A stop block sits across a cylinder's barrel and must be clamped anywhere along it. Design the jaw that grips the barrel's side. Heights are from the barrel's shoulder, widths from its centreline.

- Barrel: side face at 26 mm, with a groove 4 mm deep whose ceiling is 5.5 mm below the shoulder and whose floor is 10 mm below.
- Block: 19.5 mm long, flat underside at shoulder height, reaching out to 35 mm.
- Two M4 screws come down through the block, 29.5 mm out and 9 mm apart, with their tips 6.4 mm below the shoulder. Each pulls with about 1,900 N.
- A blow of 310 N mean acts on the block along the barrel. Two jaws hold each block by friction.
- The machine's base plate is 20 mm below the shoulder.
- There are four to a unit, 12,000 a year.

This jaw is a small lever. Its hook reaches into the groove, its heel bears on the block near the outer edge, and the screws pull between them. They sit about midway, so half their force, some 1,900 N per jaw, reaches the barrel. Two jaws gripping on two faces with friction of 0.2 hold about 1,500 N against the 310 N blow.

The shape is one constant section, so it is extruded in 6063-T6, cut to the block's 19.5 mm, drilled, tapped and anodised.

The heel is 1.5 mm wide. The rest of the top is 0.3 mm lower, so contact stays at the edge and the lever works. The inner face clears the barrel by 0.2 mm.

The hook is 2.8 mm thick. With 1,900 N about 1.45 mm from its root, bending is 6 x 1,900 x 1.45 / (19.5 x 2.8²) = 108 MPa against a yield of about 170. The M4 threads engage over 6 mm.

The model, in FreeCAD:

```python
"""Clamp jaw. Heights here run up from the base plate, 20 mm below the barrel's shoulder."""

import FreeCAD as App
import Part
from FreeCAD import Vector

SIDES = (-1, 1)
EDGE_R = 0.4  # corners of the extrusions
BARREL_W = 52
SHOULDER_Z = 20
UPPER_GROOVE_Z = 14.5
BRIDGE_L = 19.5
BRIDGE_W = 70
CLAMP_X, CLAMP_PITCH = 29.5, 9
JAW_Z, JAW_X = 11.7, BARREL_W / 2 + 0.2
HOOK_X, HEEL_W, JAW_RELIEF = 23.5, 1.5, 0.3
DOWN = Vector(0, 0, -1)
CLAMP_TAP, CLAMP_THREAD = 4, 9.5  # clamp screws, threaded right through the jaw

rim, relief = BRIDGE_W / 2, SHOULDER_Z - JAW_RELIEF


def jaw_section():
    """The heel bears on the stop block (the bridge), so the screws pull the hook up against the barrel's groove."""
    points = [(HOOK_X, JAW_Z), (rim, JAW_Z), (rim, SHOULDER_Z), (rim - HEEL_W, SHOULDER_Z), (rim - HEEL_W - JAW_RELIEF, relief),
              (JAW_X, relief), (JAW_X, UPPER_GROOVE_Z), (HOOK_X, UPPER_GROOVE_Z)]
    points = [Vector(x, -BRIDGE_L / 2, z) for x, z in points]
    return Part.Face(Part.makePolygon(points + points[:1]))


jaw = jaw_section().extrude(Vector(0, BRIDGE_L, 0))
corners = [e for e in jaw.Edges
           if abs(e.Length - BRIDGE_L) < 1e-6 and not CLAMP_X < e.CenterOfMass.x < rim - 1]
jaw = jaw.makeFillet(EDGE_R, corners)

for s in SIDES:
    at = Vector(CLAMP_X, s * CLAMP_PITCH / 2, relief)
    jaw = jaw.cut(Part.makeCylinder(CLAMP_TAP / 2, CLAMP_THREAD, at, DOWN))

result = jaw
Part.show(result)
```
